A robot joint's output angle is brought to its rear circuit board by a thin tube inside the motor's hollow shaft. This part holds the sensing magnet on the tube's end and steadies it. 180 are needed a year.

Positions count from the tube's end face, positive toward the board.

- Tube: M6 × 0.5 outside from −9 to −2, plain 5.3 mm tip from −2 to 0, bore 4 mm. Four sensor wires leave through the bore.
- Ball bearing in the shaft: bore 8 mm, from −7 to −3.5. Its outer ring turns with the motor at up to 2,400 rpm.
- Ring magnet: 12 × 8 × 3 mm, from +1 to +4.
- Room: the shaft's bore is 7 mm up to −9, 11 mm up to −7 and 12 mm up to +0.5; the board begins at +6.
- The magnet's field must not be disturbed, and its wobble must stay within hundredths of a millimetre.
- The part must come off from the rear with its magnet, to free the motor.

The hub is a 12 mm long turned sleeve of aluminium 7075, which leaves the magnet's field alone. The M6 × 0.5 thread leaves nearly 1 mm of wall under the bearing.

The journal measures 7.97 mm, 0.03 under the bearing's bore, so it slides in by hand and still runs closely. Journal, thread and magnet seat are cut in one chucking, the seat with a grooving tool behind the collar before the hub is parted off. An error between journal and seat would make the magnet wobble, and one between journal and thread would bend the tube. Inside, the tube's tip meets a floor that sets the magnet's height. Beyond it the bore stays 4 mm for the wires.

A 10.5 mm collar, 1 mm thick, carries the magnet and clears the 12 mm bore. The magnet is glued on a 7.95 mm seat. A slot 2 mm wide and 1 mm deep across the rear end takes a forked driver, which unscrews hub and magnet together.

The model, in build123d:

```python
"""Encoder hub. Carries the output's magnet, and runs in a bearing in the rotor shaft. A forked driver unscrews it, magnet and all, to free the motor.

Two opposite chips read the magnet: the 0.02 of play that is left moves their mean by 0.02 degrees.

The model's z = 0 is the hub's front end, at -8 in the brief, and z runs toward the board. The constants in _Z count from the joint's output face,
where the tube's end face lies at 96."""

from build123d import *

SLIP = 0.03
BOND = 0.05
STEM_D = 6
STEM_BORE = 4
STEM_END_Z = 96
FINE_PITCH = 0.5
GUIDE_BORE = 8
MAGNET_T = 3
OUTPUT_MAGNET_Z = 97
ENCODER_HUB_Z, ENCODER_COLLAR, ENCODER_SLOT = 88, 10.5, (2, 1)


def section(*corners, zero=0):
    """Half section of a piece that is round about Z. A corner is (diameter, z) or (diameter, z, chamfer)."""
    spots, points = [Vector(c[0] / 2, 0, c[1] - zero) for c in corners], []
    for k, (spot, corner) in enumerate(zip(spots, corners)):
        beside = (spots[k - 1], spots[(k + 1) % len(spots)])
        points += [spot + (other - spot).normalized() * corner[2] for other in beside] if len(corner) > 2 else [spot]
    return Face(Wire.make_polygon(points))


journal, seat, core, top = GUIDE_BORE - SLIP, GUIDE_BORE - BOND, STEM_D - FINE_PITCH, OUTPUT_MAGNET_Z + MAGNET_T
with BuildPart() as hub:
    revolve(section((STEM_D, ENCODER_HUB_Z), (journal, ENCODER_HUB_Z, 0.3), (journal, STEM_END_Z), (ENCODER_COLLAR, STEM_END_Z),
                    (ENCODER_COLLAR, OUTPUT_MAGNET_Z), (seat, OUTPUT_MAGNET_Z), (seat, top, 0.3), (STEM_BORE, top), (STEM_BORE, STEM_END_Z),
                    (core, STEM_END_Z), (core, STEM_END_Z - 1), (STEM_D, STEM_END_Z - 1), zero=ENCODER_HUB_Z), Axis.Z)
    with BuildSketch(Plane.XY.offset(top - ENCODER_HUB_Z)):
        Rectangle(ENCODER_COLLAR, ENCODER_SLOT[0])
    extrude(amount=-ENCODER_SLOT[1], mode=Mode.SUBTRACT)

result = hub.part
```
